- Joins an electric screwdriver to its vertical guide and passes on the feed force.
- Datum: the bit's axis, at the underside of the screwdriver's clamp.
- Guide block: its face is 36 mm behind the axis, with M3 threads 4 mm deep on 25 x 25 mm, centred 46 mm up.
- Clamp: 10 mm high; its back is 28 mm behind the axis, with M4 threads at 19 mm either side, 5 mm up.
- A feed bracket bears on the left edge, 27 mm from the axis, with holes 28 and 46 mm up. It pushes with up to 60 N, 62 mm left of the axis.
- A sensor flag sits on the right edge, 27 mm out, on two M3 screws 42 and 50 mm up.
- A nozzle carriage, 60 mm wide, hangs below on a central shoulder screw with M4 thread, inside a spring of 7 mm diameter. Its top is at -22 mm; it may rise 10 mm, no more.

Guide block and clamp leave exactly 8 mm between them, so this is an 8 mm plate, 54 wide and 68 high, with everything else in its faces and edges.

Block screws enter from the front and clamp screws from the rear. Both are counterbored, 3.5 and 4.5 mm deep; an M3 x 8 screw then enters 3.5 mm of the block's 4 mm threads. Left, right and bottom edges carry the threads for bracket, flag and shoulder screw. An M4 thread in an 8 mm edge leaves 2 mm a side. That is enough, since 60 N acting 35 mm out from the edge pulls the upper screw with only about 50 N.

The nozzle carriage needs a firm stop. A lug 10 mm wide reaches down to -12 mm, which gives it its 10 mm of rise. The lug starts 9 mm right of the middle, clear of the spring.

It is milled from 6061 in two set-ups, with the edge threads cut in a jig.

The model, in CadQuery:

```python
"""Driver slide."""

import cadquery as cq

PITCH = {3: 0.5, 4: 0.7, 5: 0.8, 6: 1, 8: 1.25}
CLEAR = {3: 3.4, 4: 4.5, 5: 5.5, 6: 6.6, 8: 9}
CBORE = {3: 6, 4: 7.5, 5: 9.5, 6: 11}
FLOOR_T = 7
SADDLE_SUNK = 4.5
BEAM_SEAT_Y = 483
CARRIAGE_TOP = 75
Z_SEAT_Y = BEAM_SEAT_Y - CARRIAGE_TOP - FLOOR_T
Z_SADDLE_TOP = 49
BIT_Y = 290
TOOL_PLATE_T = 10
PLATE_Y = Z_SEAT_Y - Z_SADDLE_TOP - TOOL_PLATE_T - BIT_Y
MINI_H = 16
LONG_BLOCK = (58.8, 25, 25)
DRIVER_BLOCK_Z = 46
SLIDE_W, SLIDE_H, SLIDE_T, SLIDE_SUNK = 54, 68, 8, 3.5
SLIDE_Y = PLATE_Y - MINI_H - SLIDE_T
SLIDE_MID = SLIDE_Y + SLIDE_T / 2
CLAMP_T = 10
CLAMP_SCREW_X = 19
NOZZLE_PLATE_Z = (-60, -22)
NOZZLE_GIVE = 10
FLOAT_FLAG_Z = 46
FLOAT_FLAG_PITCH = 8
PUSHER_SCREW_Z = (28, 46)


def tap(body, m, face, spots, depth):
    """Blind tapped holes, with the core drilled three pitches further."""
    body = body.copyWorkplane(face).pushPoints(spots).hole(m, depth)
    return body.copyWorkplane(face).pushPoints(spots).hole(m - PITCH[m], depth + 3 * PITCH[m])


CLAMP_SPOTS = [(CLAMP_T / 2, -CLAMP_SCREW_X), (CLAMP_T / 2, CLAMP_SCREW_X)]
PUSHER_SPOTS = [(z, 0) for z in PUSHER_SCREW_Z]
FLOAT_FLAG_SPOTS = [(0, FLOAT_FLAG_Z - FLOAT_FLAG_PITCH / 2), (0, FLOAT_FLAG_Z + FLOAT_FLAG_PITCH / 2)]

SLIDE_FACE = cq.Workplane("XZ", origin=(0, SLIDE_Y, 0))
SLIDE_BACK = cq.Workplane("ZX", origin=(0, SLIDE_Y + SLIDE_T, 0))
SLIDE_LEFT = cq.Workplane("ZY", origin=(-SLIDE_W / 2, SLIDE_MID, 0))
SLIDE_RIGHT = cq.Workplane("YZ", origin=(SLIDE_W / 2, SLIDE_MID, 0))
SLIDE_BOTTOM = cq.Workplane("YX", origin=(0, SLIDE_MID, 0))

lug = (9, 19)  # stops the nozzle's way up
lug_z = NOZZLE_PLATE_Z[1] + NOZZLE_GIVE
slide = (
    cq.Workplane("XZ", origin=(0, SLIDE_Y, 0))
    .polyline([
        (-SLIDE_W / 2, 0),
        (lug[0], 0),
        (lug[0], lug_z),
        (lug[1], lug_z),
        (lug[1], 0),
        (SLIDE_W / 2, 0),
        (SLIDE_W / 2, SLIDE_H),
        (-SLIDE_W / 2, SLIDE_H),
    ])
    .close()
    .extrude(-SLIDE_T)
    .edges("|Y")
    .edges(cq.selectors.BoxSelector(
        (lug[0] - 1, SLIDE_Y - 1, -1),
        (lug[1] + 1, SLIDE_Y + SLIDE_T + 1, 1),
    ))
    .fillet(4.5)
)
slide = (
    slide.copyWorkplane(SLIDE_FACE)
    .center(0, DRIVER_BLOCK_Z)
    .rarray(LONG_BLOCK[1], LONG_BLOCK[2], 2, 2)
    .cboreHole(CLEAR[3], CBORE[3], SLIDE_SUNK)
    .copyWorkplane(SLIDE_BACK)
    .pushPoints(CLAMP_SPOTS)
    .cboreHole(CLEAR[4], CBORE[4], SADDLE_SUNK)
)
slide = tap(slide, 4, SLIDE_LEFT, PUSHER_SPOTS, 9.5)
slide = tap(slide, 4, SLIDE_BOTTOM, [(0, 0)], 10)
slide = tap(slide, 3, SLIDE_RIGHT, FLOAT_FLAG_SPOTS, 6)

result = slide
```
